A small drone's port wing needs a fixed section from 136 to 215 mm outboard of the centre line; measured from the main spar's axis, its NACA 3411 profile runs from 81 mm ahead and 11.5 below to 208 aft and 17.5 below at the inner end, and from 78 ahead and 9 below to 201 aft and 16 below at the outer end. The 14 mm main spar passes through it, as do a 10 mm spar 84 aft and 2 below, and a bundle of connectors in a 20 mm way 56 aft that rises from 5.8 below at the inner end to 4.1 below at the outer end, while two joiner tabs, 10 wide and 5 thick, reach 17 mm into the outer face at 41 ahead and 126 aft, their tops 6 below. The spars take the bending, which leaves 10 N of lift at 3 g; two are needed a year, as light as possible, for outdoor use up to 35 °C.

With only 10 N to carry, this is a light shell that holds its profile and locates tubes. Two a year rule out a mould, so it is printed in foaming PLA, standing on its outer rib.

The skin is 0.9 mm, two beads. Seven webs of the same thickness run along the span, so they rise straight from the bed. Three of them meet the sleeves round the spars and the connector way; those sleeves have 0.9 mm walls. The spar bores are 14.3 and 10.3 mm, 0.3 over the tubes, for sliding on and gluing.

The outer end is closed by a 1.8 mm rib, which gives the detachable wing a face to meet. The inner end stays open, so nothing needs support. Two more of the seven webs, 41 mm ahead of the main spar and 126 mm aft, run into solid blocks round the tab pockets, which are 0.2 mm wider and higher than the tabs, for glue. Nothing passes through the upper skin or fastens there, so it has no holes: outdoors even one of 2.5 mm would let rain into the cell below.

CAD program (CadQuery, mm):

```python
"""Port root panel.

It is drawn with x outboard from the centre line, y aft and z up; the main spar's axis lies at y = -44, z = 129.5.
The result is then turned to stand on the printer: its outer face is at z = 0, z points inboard, and the origin
lies 44 aft of the main spar's axis, with the chord turned 40 degrees across the bed."""

import math
import cadquery as cq

GLUE = 0.1  # bond line
SLIP = 0.3  # play of printed bores, pockets and hatch seams
SKIN = 0.9
BED_DIAGONAL = 40  # long pieces lie across the corners of the printer's bed
WING = ((136, -125, 118, 164, 112), (711, -100, 134, 115, 126), 0.03, 0.11)  # NACA 3411
TRAILING_EDGE = 0.9
WING_JOINTS = (WING[0][0], 215, 464, WING[1][0])
SPARS = [(14, 12, -44, 129.5), (10, 8, 40, 127.5)]  # outside, bore, y, z
SPAR_HALF = 460
RIB, END_RIB = 0.9, 1.8
ROOT_WEBS = (-85, -15, 82, 120)
WING_DUCT = (14, 12)
CONDUIT_D = 20  # a closed tube from the fuselage to the wing joint, which holds that wing's three connectors
TAB, TAB_HOLE = (40, 10, 5), 7  # length, width, thickness; the insert's distance from the end
WING_TAB_X, WING_TAB_Y, WING_TAB_Z = 231, (-85, 82), 123.5


def block(x, y, z):
    """A box between the limits x, y and z."""
    (x0, x1), (y0, y1), (z0, z1) = x, y, z
    return cq.Workplane("XY", origin=(x0, y0, z0)).box(x1 - x0, y1 - y0, z1 - z0, centered=False)


def naca(u, chord, camber, thick):
    """Height of the camber line, and half the thickness, at the share u of the chord."""
    line = camber * ((0.8 * u - u * u) / 0.16 if u < 0.4 else (0.2 + 0.8 * u - u * u) / 0.36)
    half = 5 * thick * (0.2969 * math.sqrt(u) - 0.126 * u - 0.3516 * u ** 2 + 0.2843 * u ** 3 - 0.1036 * u ** 4)
    return line * chord, half * chord + u * TRAILING_EDGE / 2


def foil(lead, trail, camber, thick, wall=0):
    """An aerofoil section, or the outline of the room inside its skin."""
    lead, run = cq.Vector(lead), cq.Vector(trail) - cq.Vector(lead)
    chord, aft = run.Length, run.normalized()
    up = cq.Vector(0, 0, 1)
    up = (up - aft * up.dot(aft)).normalized()
    end = 1.0
    while wall and naca(end, chord, camber, thick)[1] < wall + 0.15:
        end -= 0.002

    def point(t):
        u = end * (1 - math.cos(math.pi * t / 2))
        line, half = naca(u, chord, camber, thick)
        return lead + aft * (u * chord) + up * (line + math.copysign(half, t))

    def offset(t):
        along = (point(min(t + 0.01, 1)) - point(max(t - 0.01, -1))).normalized()
        return point(t) + (aft * along.dot(up) - up * along.dot(aft)) * wall

    def skin(t):
        """The lower skin from t = -1, or the upper one from t = 0."""
        rates = [
            (offset(min(u + 0.005, 1)) - offset(max(u - 0.005, -1))) * (1 / (14 * 0.005 * (2 - abs(u))))
            for u in (t, t + 1)
        ]
        points = [offset(t + k / 14) for k in range(15)]
        return cq.Edge.makeSpline(points, tangents=rates, parameters=list(range(15)), scale=False)

    top, bottom = offset(1), offset(-1)
    if wall:
        back = cq.Edge.makeLine(top, bottom)
    else:
        back = cq.Edge.makeThreePointArc(top, (top + bottom) * 0.5 + aft * (0.4 * TRAILING_EDGE), bottom)
    return cq.Wire.assembleEdges([skin(-1), skin(0), back])


def station(surface, x):
    inner, outer, camber, thick = surface
    _, lead_y, lead_z, trail_y, trail_z = (
        a + (b - a) * (x - inner[0]) / (outer[0] - inner[0]) for a, b in zip(inner, outer)
    )
    return (x, lead_y, lead_z), (x, trail_y, trail_z), camber, thick


def inside(surface, x, y):
    """The point midway between the skins."""
    lead, trail, camber, thick = station(surface, x)
    u = (y - lead[1]) / (trail[1] - lead[1])
    line, _ = naca(u, trail[1] - lead[1], camber, thick)
    return cq.Vector(x, y, lead[2] + (trail[2] - lead[2]) * u + line)


def panel(surface, x0, x1, wall=0):
    sections = [foil(*station(surface, x), wall) for x in (x0, x1)]
    return cq.Workplane(obj=cq.Solid.makeLoft(sections, True))


def spar_bores(grow=SLIP):
    bores = cq.Workplane("YZ")
    for d, _, y, z in SPARS:
        bores = bores.union(
            cq.Workplane("YZ").center(y, z).circle((d + grow) / 2).extrude(SPAR_HALF + 1, both=True)
        )
    return bores


def duct_point(x):
    return inside(WING, max(x, WING_JOINTS[0]), WING_DUCT[1]) + cq.Vector(min(x - WING_JOINTS[0], 0), 0, 0)


def wing_duct(x0, x1, d=WING_DUCT[0]):
    a, b = duct_point(x0), duct_point(x1)
    return cq.Workplane(obj=cq.Solid.makeCylinder(d / 2, (b - a).Length, a, b - a))


def tab_pocket(x, y, z, play):
    length, width, thick = TAB
    return block(
        (x + TAB_HOLE - length - play, x + TAB_HOLE + 0.5),
        (y - width / 2 - play, y + width / 2 + play),
        (z - thick - 2 * play, z),
    )


x0, x1 = WING_JOINTS[:2]

# Cells of a panel that is printed on its end: sleeves round the spars and the conduit, and webs along the span.
web_y = (*ROOT_WEBS, WING_DUCT[1], *(spar[2] for spar in SPARS))
webs = cq.Workplane("XY", origin=(400, 0, 75)).pushPoints([(0, y) for y in web_y]).box(800, RIB, 250)
room = (
    panel(WING, x0 - 1, x1 - END_RIB, SKIN)
    .cut(spar_bores(SLIP + 2 * SKIN))
    .cut(wing_duct(x0 - 2, x1 + 1, CONDUIT_D + 2 * SKIN))
    .cut(webs)
)
for y in WING_TAB_Y:
    room = room.cut(
        block(
            (WING_TAB_X + TAB_HOLE - TAB[0] - 2, x1),
            (y - TAB[1] / 2 - 1.6, y + TAB[1] / 2 + 1.6),
            (WING_TAB_Z - TAB[2] - 1.8, WING_TAB_Z + 1.6),
        )
    )

root = panel(WING, x0, x1).cut(room).cut(spar_bores()).cut(wing_duct(x0 - 2, x1 + 1, CONDUIT_D))
for y in WING_TAB_Y:
    root = root.cut(tab_pocket(WING_TAB_X, y, WING_TAB_Z, GLUE))

# The printed piece's own frame: z is up on the printer.
turn = math.radians(BED_DIAGONAL)
ROOT_BED = cq.Plane((x1, 0, SPARS[0][3]), (0, math.cos(turn), -math.sin(turn)), (-1, 0, 0))

result = cq.Workplane(obj=root.val().moved(cq.Location(ROOT_BED).inverse))
```
